An outdoor equipment box on a slewing crane is 290 mm wide, 340 mm deep and 1,070 mm high. This part closes its left side and its back. The origin is the middle of the floor's underside, with −y towards the door.

- The floor plate stands inside the walls and is 284 × 334 mm.
- The right wall is 3 mm thick and covers the right side to the back edge, y = 170 mm.
- The roof's underside is at 1,067 mm.
- A mounting panel, 284 mm wide, is welded between the side walls. With its valves it weighs about 56 kg.
- The door laps over the left side. Its three M6 screws sit at y = −135 mm, 100, 505 and 910 mm up, and are often opened.
- Rain, washing and road vibration; 60 a year.

Left side and back are made as one folded sheet. This saves a welded corner over the full height, which could leak, and the fold stiffens both walls for the 56 kg on the panel.

The sheet is 3 mm S355, laser cut and folded once with a 4 mm inside radius. Its side is 340 mm deep. The back measures 287 mm and ends against the inner face of the right wall, where it is welded. At 1,067 mm high, it stops under the roof.

For the door, 3 mm of sheet is too thin for M6 threads that are used often. Three 8.7 mm holes therefore take self-clinching nuts, pressed in from inside so that the door lies flat outside. The sheet is painted with the welded box.

The model, in CadQuery:

```python
"""Box left."""

import cadquery as cq

SKIN = 3
BEND = 4  # inside radius
BOX_W = 290
BOX_D = 340
BOX_H = 1070
DOOR_SCREW_Y, DOOR_SCREWS = -135, (100, 505, 910)
CLINCH = 8.7  # hole for a self-clinching nut M6, wherever sheet is too thin to tap

BOX_X, BOX_Y = BOX_W / 2, BOX_D / 2
points = [
    (BOX_X - SKIN, BOX_Y),
    (-BOX_X, BOX_Y),
    (-BOX_X, -BOX_Y),
    (-BOX_X + SKIN, -BOX_Y),
    (-BOX_X + SKIN, BOX_Y - SKIN),
    (BOX_X - SKIN, BOX_Y - SKIN),
]
length = BOX_H - SKIN

cuts = (
    cq.Workplane("YZ", origin=(-BOX_X, 0, 0))
    .pushPoints([(DOOR_SCREW_Y, z) for z in DOOR_SCREWS])
    .circle(CLINCH / 2)
    .extrude(SKIN)
)

result = (
    cq.Workplane("XY")
    .polyline(points)
    .close()
    .extrude(length)
    .edges(cq.selectors.NearestToPointSelector((-BOX_X, BOX_Y, length / 2)))
    .fillet(BEND + SKIN)
    .edges(cq.selectors.NearestToPointSelector((-BOX_X + SKIN, BOX_Y - SKIN, length / 2)))
    .fillet(BEND)
    .cut(cuts)
)
```
